At the cable end of a motorised conveyor roller, one piece must join the tube, the motor's steel rotor sleeve, a 6004 bearing (20 x 42 x 12 mm) and a 20 x 35 x 7 mm shaft seal, all on one axis. Taking the tube's end face as zero and inward as positive, the tube is bored to 63.6 mm for 13 mm, the sleeve (58 mm bore, 62.9 mm outside) starts at 11 mm, the seal lies at 0 to 7 mm, and the bearing at 11 to 23 mm, with a DIN 472 42 x 1.75 circlip behind it and a shaft circlip 27 mm across in front. It passes up to 1,000 N radially and helps to carry 11 N·m from sleeve to tube, may not stand out of the tube, and is needed 10,000 times a year.

Two press fits and a bearing seat have to run true to each other, so I turn them from 6061 bar, with spigot and bearing seat cut in one chucking.

The flange is 11 mm thick and 63.65 mm across, 0.05 mm tight in the tube and flush with its end. Behind it an 18 mm spigot of 58.04 mm presses into the sleeve, which butts on the flange. The bearing sits inside that spigot, so its load passes straight out into the sleeve. I bore the seat to 42 mm without grip, a push fit, because pressing the spigot into the sleeve closes it onto the ring.

The flange's bore is 35 mm: it grips the seal, clears the shaft circlip, and leaves a 3.5 mm shoulder for the bearing. A 44.5 mm groove, 1.85 mm wide, takes the circlip. Lead-ins of 15°, 1.5 mm long, start both press fits and the seal straight.

The model, in build123d:

```python
"""Cable end cap. The flange holds the seal and grips the tube, ahead of the bearing."""

import math
from build123d import *

TUBE_SEAT = 63.6
EDGE, LEAD = 0.3, 1.5  # broken edges, and the length of the 15 degree lead-ins
LEAD_DROP = round(LEAD * math.tan(math.radians(15)), 1)
MOTOR_SPIGOT_L = 18
END_CAP_GRIP = 0.05
MOTOR_CAP_GRIP = 0.04
MOTOR_JOURNAL, MOTOR_SEAT, MOTOR_RING = MOTOR_BEARING = 20, 42, 27  # 6004
BEARING_W = 12
SEAL_D = 35
MOTOR_CLIP = (44.5, 1.75, 4.1, 5.9, 2.5, 7.1)
CLIP_PLAY = 0.1
SLEEVE_BORE = 58
END_FLANGE_D = TUBE_SEAT + END_CAP_GRIP
END_FLANGE_T = 11


def clip_groove(clip, z):
    return clip[0], z, z + clip[1] + CLIP_PLAY


ON_Z = (Align.CENTER, Align.CENTER, Align.MIN)


def boss(d, start, end, mode=Mode.ADD):
    with Locations((0, 0, start)):
        Cylinder(d / 2, end - start, align=ON_Z, mode=mode)


def bore(d, start, end):
    boss(d, start, end, Mode.SUBTRACT)


def rims(*places):
    """The circular edges at these (diameter, z)."""
    return [e for e in edges().filter_by(GeomType.CIRCLE)
            if any(abs(2 * e.radius - d) < 0.1 and abs(e.arc_center.Z - z) < 0.01 for d, z in places)]


def lead_in(d, z):
    rim = rims((d, z))
    end_face = next(f for f in faces().filter_by(Plane.XY) if rim[0] in f.edges())
    chamfer(rim, LEAD_DROP, LEAD, reference=end_face)


flange_d = END_FLANGE_D
flange_t = END_FLANGE_T

end = flange_t + MOTOR_SPIGOT_L
with BuildPart() as cap:
    boss(flange_d, 0, flange_t)
    boss(SLEEVE_BORE + MOTOR_CAP_GRIP, flange_t, end)
    bore(SEAL_D, 0, end)
    bore(MOTOR_SEAT, flange_t, end)  # 6004 seat, JS6: the sleeve closes it onto the ring
    bore(*clip_groove(MOTOR_CLIP, flange_t + BEARING_W))
    chamfer(rims((MOTOR_SEAT, end), (flange_d, 0)), EDGE)
    for d, z in ((SLEEVE_BORE, end), (flange_d, flange_t), (SEAL_D, 0)):
        lead_in(d, z)

result = cap.part
```
